One piece, two jobs: the fingertip of a clamp arm, and a spacer between two beams in a wall. Its centre is the datum, x along its length.

As a fingertip it lies flat on the arm beam and is held by 4.8 mm pins that come through it upright at x = -8 and 8 mm. At the same x it must touch the object 10 to 13 mm out to the side, before the 7.4 mm wide beam does. Left and right arms use the same piece. Each tip presses with 2.2 N.

As a spacer it joins beams on both sides. Their joint planes are 4.0 mm from the centre, and their 4.9 mm holes, 7.8 mm deep with 6.2 x 0.8 mm recesses, are at x = -8 and 8. Children pull it out by hand.

Other models need a third pin hole, crossways through the middle. Make 80,000 a year.

Snap pins can hold the spacer and also serve as fingers: two on each side at x = -8 and 8, ending 11.9 mm from the centre. With both sides alike, the piece fits either arm.

Between them is a body of 23.4 x 7.4 x 7.8 mm with upright holes at its ends and the crossways hole in the middle. Pockets 2.4 mm deep from both faces thin the solid parts.

Each pin has a 5.3 mm lip, which must pass a 4.9 mm hole, so each half springs in by 0.2 mm. A slot 1 mm wide and 6.8 mm long gives the halves room and length to do so. The lips are ramped both ways, so the joint also comes apart by hand.

It is injection moulded in ABS. The mould opens along the upright holes, and the slots face that way too, so the halves form them. A slide on each side cores two pins and half of the crossways hole.

The model, in build123d:

```python
"""Four-pin connector. Three holes long: upright holes at the ends, a cross hole in the middle and two pins to each side."""

from functools import cache
from math import radians, tan
from build123d import *

PITCH = 8
BEAM_W, BEAM_H = 7.4, 7.8
HOLE = 4.9
RECESS_D, RECESS_H = 6.2, 0.8
DRAFT = 0.6
SLOPE = tan(radians(DRAFT))
POCKET_W, POCKET_L, POCKET_NECK = 2.8, 5.1, 0.7  # cored out between two holes
SIDE_POCKET_H = 2.4
PIN_D = 4.8
PIN_BORE = 2.9
COLLAR_D, COLLAR_H = 6, 0.9
LIP_D, LIP_W, LIP_SPAN, LIP_RAMP = 5.3, 0.9, 3, 35  # ramped both ways, since blocks come apart: about 13 N in and 16 N out
LEG = 7.9
SLOT_W, SLOT_L = 1, 6.8  # long, so that the halves strain under 1.5% as they pass a hole, which ABS bears as acetal does
CATCH_W, CATCH_GAP, CATCH_ROOT = 1.3, 0.6, 2.6  # middle catch of a pin that goes through two layers; this piece has none
RIB_D, RIB_W, RIB_L = 5, 0.6, 0.9  # ribs that take the shake out of other pins; this piece has none, and its lips do the holding
ON_FLOOR = (Align.CENTER, Align.CENTER, Align.MIN)
HANGING = (Align.CENTER, Align.CENTER, Align.MAX)


def turned(*outline):
    """A solid of revolution about z, from (radius, z) corners."""
    with BuildPart() as part:
        with BuildSketch(Plane.XZ):
            with BuildLine():
                Polyline(*outline, close=True)
            make_face()
        revolve(axis=Axis.Z)
    return part.part


@cache
def pin_hole(length=BEAM_H):
    """A pin hole along z, drafted from its middle, with a recess for the collar or lip at each end."""
    end, seat = length / 2, length / 2 - RECESS_H
    half = [(HOLE / 2 + seat * SLOPE, seat), (RECESS_D / 2 - 0.03, seat), (RECESS_D / 2, end), (0, end)]
    return turned(*[(r, -z) for r, z in reversed(half)], (HOLE / 2, 0), *half)


def cross(across, rib):
    with BuildSketch() as sketch:
        Rectangle(2 * across, rib)
        Rectangle(rib, 2 * across)
        Circle(across / 2, mode=Mode.INTERSECT)
    return sketch.sketch


@cache
def leg(layers=1, d=PIN_D, ribs=False):
    """One end of a pin, from z = 0 up: collar, shank and a ramped lip behind its last layer. It is slotted along y, and the lip is cut back at its flanks, so that the halves close along x without wedging."""
    r, end, rise = d / 2, LEG + (layers - 1) * PITCH, (LIP_D - d) / 2 / tan(radians(LIP_RAMP))
    lipped = lambda top: turned((0, 0), (r, 0), (r, top - LIP_W), (LIP_D / 2, top - LIP_W + rise), (r - 0.05, top), (0, top))
    with BuildPart() as part:
        add(lipped(end))
        with BuildSketch():
            SlotOverall(LIP_D + 0.04, d + 0.04)
            Rectangle(2 * LIP_D, LIP_SPAN, mode=Mode.INTERSECT)
            Circle(r + 0.02)
        extrude(amount=end, mode=Mode.INTERSECT)
        Cylinder(COLLAR_D / 2, COLLAR_H, align=ON_FLOOR)
        if layers > 1:
            # two tongues in the wall catch the middle layer
            add(lipped(LEG) & Box(CATCH_W, LIP_D + 1, LEG, align=ON_FLOOR, mode=Mode.PRIVATE))
            with BuildSketch(Plane.XZ):
                with Locations((0, CATCH_ROOT)):
                    Rectangle(CATCH_W + 2 * CATCH_GAP, LEG - CATCH_ROOT + CATCH_GAP, align=(Align.CENTER, Align.MIN))
                    Rectangle(CATCH_W, LEG - CATCH_ROOT, align=(Align.CENTER, Align.MIN), mode=Mode.SUBTRACT)
            extrude(amount=LIP_D, both=True, mode=Mode.SUBTRACT)
        if ribs:
            with BuildSketch(*[Plane.XY.offset(COLLAR_H + n * PITCH) for n in range(layers)]):
                add(cross(RIB_D, RIB_W))
            extrude(amount=RIB_L)
        with BuildSketch(Plane.XZ):
            with Locations((0, end)):
                SlotOverall(2 * SLOT_L, SLOT_W, rotation=90)
        extrude(amount=LIP_D, both=True, mode=Mode.SUBTRACT)
    return part.part


def waist():
    """The hourglass pocket between two holes."""
    with BuildSketch() as sketch:
        Rectangle(POCKET_W, POCKET_L)
        with GridLocations(PITCH, 0, 2, 1):
            Circle((PITCH - POCKET_NECK) / 2, mode=Mode.SUBTRACT)
    return sketch.sketch


sides = [Location((x, s * PITCH / 2, 0), (-s * 90, 0, 0)) for x in (-PITCH, PITCH) for s in (-1, 1)]
with BuildPart() as part:
    with BuildSketch():
        SlotOverall(2 * PITCH + BEAM_W, BEAM_W)
    extrude(amount=BEAM_H / 2, both=True, taper=DRAFT)
    with Locations(*sides):
        add(leg())
        Cylinder(COLLAR_D / 2, 2, align=HANGING)
        with Locations((0, 0, -PITCH / 2)):
            Cylinder(PIN_BORE / 2, 2 * PITCH, align=ON_FLOOR, mode=Mode.SUBTRACT)
    with GridLocations(2 * PITCH, 0, 2, 1):
        add(pin_hole(), mode=Mode.SUBTRACT)
    add(pin_hole(BEAM_W), rotation=(90, 0, 0), mode=Mode.SUBTRACT)
    for face in (Plane.XY, Plane.XY.rotated((180, 0, 0))):
        with BuildSketch(face.offset(BEAM_H / 2)):
            with GridLocations(PITCH, 0, 2, 1):
                add(waist())
        extrude(amount=-SIDE_POCKET_H, mode=Mode.SUBTRACT)

result = part.part
```
